- Lower half of an earthed enclosure for a 3 kV lamp supply in a mobile robot; one per robot, 200 a year.
- Datum: robot centre on the deck's top face; x right, y forward, z up, mm.
- The contents share M4 screws into the deck: 80 × 202 rectangle about (-73, 42); 124 × 100 about (80, 72); (64 and 136, -36); (32, -60 and -12). The tallest unit is 140, and together they weigh 9.4 kg.
- A lid closes top, front and rear. It comes off to the left, and its M4 screws are at (±167, -50 and 125), 162 high.
- Right side: four M16 glands and sockets at y = -58 and -32, z = 94 and 132. Left side: one socket at y = -25, z = 116.
- A resistor hangs inside the left wall, M3 at (y 22, z 129) and (y 62, z 151).
- Bolt heads 13 across stand on the deck at (±165, 115). Room in y: -82 to 165.

All wiring enters through this half, so no lead passes through the lid. That calls for two fixed side walls and open ends: a hat section in 2 mm galvanised sheet, laser-cut and bent four times, with no welding.

The walls are 310 mm apart outside, which clears the bolt heads by 3.5 mm. At the top they turn outward into 20 mm flanges that carry the lid. The sheet is thinner than an M4 screw is thick, so the flanges get four clinch nuts, and the resistor two M3 ones.

The floor has plain 4.5 mm holes. The unit screws pass through it into the deck and clamp tray and contents together, so the sheet never carries the 9.4 kg. The depth is 223 mm, from y = -73 to 150, which leaves room for the lid's end walls. The holes for glands and sockets are 16.3 mm.

The part in OpenSCAD (millimetres):

```openscad
// Pulse tray.

$fn = 96;
eps = 0.1;

CLEAR_4 = 4.5;
CLINCH_3 = 4.2;  // holes for self-clinching nuts
CLINCH_4 = 5.4;
SHEET_T = 2;
BOX_W = 310;
BOX_Y0 = -73;
BOX_Y1 = 150;
BOX_H = 162;
BOX_FLANGE = 20;
BOX_LID_HOLES = [for (x = [-167, 167], y = [-50, 125]) [x, y]];
// in the tray's right and left walls
SUPPLY_GLANDS = [[-58, 94], [-32, 94]];
LAMP_SOCKETS = [[-58, 132], [-32, 132]];
SIGNAL_SOCKET = [25, 116];
GLAND_D = 16;
CAPACITOR_AT = [-73, 42];
CAPACITOR_HOLES = quad(40, 101);
CHARGER_AT = [80, 72];
CHARGER_HOLES = quad(62, 50);
CHOKE_AT = [100, -36];
CHOKE_HOLES = [[-36, 0], [36, 0]];
RELAY_AT = [32, -36];
RELAY_HOLES = [[0, -24], [0, 24]];
RESISTOR_AT = [42, 140];  // (y, z) on the left wall
RESISTOR_HOLES = [[-20, -11], [20, 11]];
PULSE_SCREWS = concat(
    moved(CAPACITOR_HOLES, CAPACITOR_AT),
    moved(CHARGER_HOLES, CHARGER_AT),
    moved(CHOKE_HOLES, CHOKE_AT),
    moved(RELAY_HOLES, RELAY_AT)
);

// The four corners of a rectangle about the origin.
function quad(x, y) = [[x, y], [-x, y], [-x, -y], [x, -y]];

function moved(spots, by) = [for (p = spots) p + by];

// A quarter turn about centre, from angle a to angle b.
function arc(centre, r, a, b, steps = 24) =
    [for (i = [0:steps]) let (w = a + (b - a) * i / steps) centre + r * [cos(w), sin(w)]];

// Holes down through one sheet whose upper face is at z = 0.
module holes(d, spots) {
    for (p = spots)
        translate([p[0], p[1], -SHEET_T - eps])
            cylinder(d = d, h = SHEET_T + 2 * eps);
}

// The section of the bent sheet; the inside radii are SHEET_T.
module tray_section() {
    inner = SHEET_T;
    outer = 2 * SHEET_T;
    foot = BOX_W / 2 + BOX_FLANGE;
    low = [BOX_W / 2 - outer, outer];
    high = [BOX_W / 2 + inner, BOX_H - outer];
    right = concat(
        arc(low, outer, -90, 0),
        arc(high, inner, 180, 90),
        [[foot, BOX_H - SHEET_T], [foot, BOX_H]],
        arc(high, outer, 90, 180),
        arc(low, inner, 0, -90)
    );
    left = [for (i = [len(right) - 1:-1:0]) [-right[i][0], right[i][1]]];
    polygon(concat(right, left));
}

// Upright faces: x runs along the wall, y is the height.
module right_wall() {
    translate([BOX_W / 2, 0, 0]) rotate([90, 0, 90]) children();
}

module left_wall() {
    translate([-BOX_W / 2, 0, 0]) rotate([90, 0, -90]) children();
}

module resistor_face() {
    translate([SHEET_T - BOX_W / 2, RESISTOR_AT[0], RESISTOR_AT[1]])
        rotate([90, 0, 90]) children();
}

module tray() {
    difference() {
        translate([0, BOX_Y1, 0])
            rotate([90, 0, 0])
                linear_extrude(height = BOX_Y1 - BOX_Y0)
                    tray_section();
        translate([0, 0, SHEET_T]) holes(CLEAR_4, PULSE_SCREWS);
        translate([0, 0, BOX_H]) holes(CLINCH_4, BOX_LID_HOLES);
        resistor_face() holes(CLINCH_3, RESISTOR_HOLES);
        right_wall() holes(GLAND_D + 0.3, concat(SUPPLY_GLANDS, LAMP_SOCKETS));
        left_wall() holes(GLAND_D + 0.3, [SIGNAL_SOCKET]);
    }
}

tray();
```
